Please design the hub that carries a mower's blade bar on the engine's shaft. Heights are measured up from the bar's top face.

The shaft is 25 mm in diameter and ends at height 1. Its key, 8 × 7 to DIN 6885, runs from 3.7 to 59.7. A belt pulley's underside is at 42.5. An M10 bolt from below clamps bar, hub and pulley together against the shaft's shoulder. The bar, 6 mm thick, has two holes for M8 x 20 bolts, 56 mm apart across the shaft.

A fixed sheet guard crosses at height 22.5, with a 46 mm hole round the shaft. Torque peaks at 14 N m at 3,000 rpm, and the blades sometimes strike stones. Wet grass packs round everything. Quantity: 600 yearly.

The hub fills the stack from bar to pulley, so its length is 42.5 mm, faced square at both ends because the shaft bolt clamps through it.

It is turned from C45, which stands up to knocks at the key. The bore is 25 H7 with a broached keyway 3.3 mm deep. At 14 N m the key carries 1,120 N over about 35 mm of straight length and 3 mm of height, or 11 MPa, which leaves a wide margin for stones.

The lower end is a flange 76 mm across and 14 mm thick. It takes the two M8 threads 56 mm apart, and its thickness uses all the thread of a 20 mm bolt after the 6 mm bar. Its top stays 8.5 mm below the guard.

Above it the boss is 40 mm across. That leaves 3 mm to the guard's hole and 4.2 mm of steel over the keyway.

CAD program (FreeCAD, mm):

```python
"""Cutter hub."""

import FreeCAD as App
import Part
from FreeCAD import Vector

SIDES = (1, -1)  # left, right
FLAT = 6
SHAFT_D = 25
KEY_W = 8
KEY_HUB = 3.3
PULLEY_W = 20
PULLEY_TOP = 193
CUT_Z = 120
BLADE_T = 4
BLADE_PLAY = 0.5
BAR_Z = CUT_Z + BLADE_T + BLADE_PLAY
CUTTER_HUB_D, CUTTER_HUB_T, CUTTER_BOLTS, CUTTER_BOSS = 76, 14, 56, 40


def keyed_bore(z0, z1):
    """A 25 H7 bore with its DIN 6885 keyway toward +x, and lead-ins."""
    r = SHAFT_D / 2
    bore = Part.makeCylinder(r, z1 - z0 - 1, Vector(0, 0, z0 + 0.5))
    bottom = Part.makeCone(r + 0.5, r, 0.5, Vector(0, 0, z0))
    top = Part.makeCone(r, r + 0.5, 0.5, Vector(0, 0, z1 - 0.5))
    key = Part.makeBox(r + KEY_HUB, KEY_W, z1 - z0, Vector(0, -KEY_W / 2, z0))
    return bore.multiFuse([bottom, top]).fuse(key).removeSplitter()


CUTTER_HUB_L = PULLEY_TOP - PULLEY_W - BAR_Z - FLAT

r, boss = CUTTER_HUB_D / 2, CUTTER_BOSS / 2
hub = Part.makeCylinder(r, CUTTER_HUB_T)
hub = hub.fuse(Part.makeCylinder(boss, CUTTER_HUB_L)).removeSplitter()

# both rims of the flange and the top rim of the boss
rims = [
    e for e in hub.Edges
    if isinstance(e.Curve, Part.Circle)
    and (abs(e.Curve.Radius - r) < 1e-6 or abs(e.Curve.Center.z - CUTTER_HUB_L) < 1e-6)
]
hub = hub.makeChamfer(0.5, rims)

hub = hub.cut(keyed_bore(0, CUTTER_HUB_L))
for s in SIDES:
    hub = hub.cut(Part.makeCylinder(8 / 2, CUTTER_HUB_T, Vector(0, s * CUTTER_BOLTS / 2, 0)))  # M8

result = hub.removeSplitter()
Part.show(result)
```
